Inside each decorated leg of a 315 g walking toy, this part joins two links to the floor, and it must slide on hard indoor floors rather than grip. With the sole's lowest point as datum, a 9.8 mm wide upper link turns on a 2 mm pin 8 mm inward and 48 up, and a 3.2 mm wide lower link turns on another 4 mm inward and 36.5 up, where it also slides 2.6 mm each way along the pin. The leg tilts up to 19 degrees; a third of the toy's weight rests on it, a held leg sees about 22 N at the lower pin, the cosmetic shell that it carries ends 2.8 mm above the floor and is about 13 mm wide inside at 12 mm up and 16 at 35, its boss for a 2.3 mm screw meets this part 2.1 mm outward and 25 up, its 2.4 mm locating peg is 14 up, and we need 1,200,000 a year.

I make carrier and foot one ABS moulding. A hard foot slides as asked, and no separate sole can come off.

The body is a channel that opens toward the links. Its cheeks are 1.9 mm thick and 10.2 mm apart at the pins. That clears the upper link by 0.2 mm a side, and the lower link's 3.2 + 2 x 2.6 = 8.4 mm of travel. Both pins press into 2 mm holes through the two cheeks, and one mould slide forms all of them. Below the links the channel narrows to about 7 mm, so it fits the shell.

The sole is part of a ball of 10 mm radius, out to 3.8 mm from its middle. It rolls up to 22 degrees before its edge touches, more than the 19 degrees of tilt. The foot is 10.2 mm across and its top lies 2.6 mm up, just under the shell.

The 1.5 mm web has one hole for the shell's screw and one for a locating peg.

The part in build123d (millimetres):

```python
"""Leg carrier. A channel that ends in the foot."""

import math
from build123d import *

WALL = 1.5
DRAFT = 1.0  # degrees; the channel's flanks take half, and the holes are straight
SLOPE = math.tan(math.radians(DRAFT))
PLAY = 0.2  # between mouldings
CLEAR_D = 2.6
KNEE = (-8, 48)
SHIN = (-4, 36.5)
LINK_W = 9.8
CHEEK_T = 1.9
FORK_HALF = LINK_W / 2 + PLAY + CHEEK_T
PIN_D = 2
FOOT_D, FOOT_H, FOOT_CURVE = 10.2, 2.6, 10  # the foot is the carrier's own tip: hard, so that it shuffles
CARRIER_FRONT = ((-3.6, 50.3), (2.1, 33), (2.1, FOOT_H))
CARRIER_BACK = ((-3.4, FOOT_H), (-4.5, 20), (-10, 33), (-11, 50.3))
LEG_SCREW_Z, LEG_PEG_Z = 25, 14
CUT, KEEP = Mode.SUBTRACT, Mode.INTERSECT


def front(y):
    """The plane at y, seen from -y: x (outward) to the right, z up."""
    return Plane((0, y, 0), x_dir=(1, 0, 0), z_dir=(0, -1, 0))


def side(x):
    """The plane at x, seen from outside the toy: y to the right, z up."""
    return Plane((x, 0, 0), x_dir=(0, 1, 0), z_dir=(1, 0, 0))


def polygon(points, plane=Plane.XY):
    return Wire.make_polygon([plane.from_local_coords(p) for p in points])


def prism(outline, way):
    return Solid.extrude(Face(outline), way)


def peg(at, way, length, d, slope=SLOPE / 2):
    """A round peg, boss or hole, d across at its start; it narrows by the slope."""
    plane = Plane(at, z_dir=way)
    return Solid.make_cone(d / 2, d / 2 - slope * length, length, plane) if slope else Solid.make_cylinder(d / 2, length, plane)


def carrier_flanks(inset=0.0):
    """The carrier seen from outside the toy: full width at the pins, narrower toward the foot."""
    (_, top), (_, bottom), sections = CARRIER_FRONT[0], CARRIER_FRONT[-1], []
    for x in (-12, 4):
        less = inset + (x + 8) * SLOPE / 2
        half = [(3.5 - less, bottom + inset / 2), (FORK_HALF - less, 29), (FORK_HALF - less, top + 2)]
        sections.append(polygon([*half, *((-y, z) for y, z in half[::-1])], side(x)))
    return Solid.make_loft(sections, ruled=True)


def carrier_room():
    return carrier_flanks(CHEEK_T) & prism(polygon([*((x - WALL, z) for x, z in CARRIER_FRONT), (-20, FOOT_H), (-20, 54), (CARRIER_FRONT[0][0] - WALL, 54)], front(10)), (0, -20, 0))


def pin_holes(pins):
    """Each pin is pressed through both cheeks."""
    return [peg((x, -FORK_HALF - 1, z), (0, 1, 0), 2 * FORK_HALF + 2, PIN_D, 0) for x, z in pins]


web, sole = CARRIER_FRONT[-1][0], [(x, FOOT_CURVE - math.sqrt(FOOT_CURVE ** 2 - x * x)) for x in (0, 2, 3.8)]
with BuildPart() as carrier:
    with BuildSketch(front(0)) as profile:
        Polygon(*CARRIER_BACK[::-1], *CARRIER_FRONT[::-1], align=None)
        fillet(profile.vertices().group_by(Axis.Y)[-1], 1.5)
    extrude(amount=FORK_HALF + 1, both=True)
    add(carrier_flanks(), mode=KEEP)
    add([carrier_room(), *pin_holes((KNEE, SHIN))], mode=CUT)
    add([peg((web + 1, 0, z), (-1, 0, 0), 4, d, 0) for z, d in ((LEG_SCREW_Z, CLEAR_D), (LEG_PEG_Z, 2.6))], mode=CUT)
    with BuildSketch(Plane.XZ):
        with BuildLine():
            arc = ThreePointArc(*sole)
            TangentArc(sole[-1], (FOOT_D / 2, FOOT_H), tangent=arc % 1)
            Polyline((FOOT_D / 2, FOOT_H), (0, FOOT_H), sole[0])
        make_face()
    revolve(axis=Axis.Z)

result = carrier.part
```
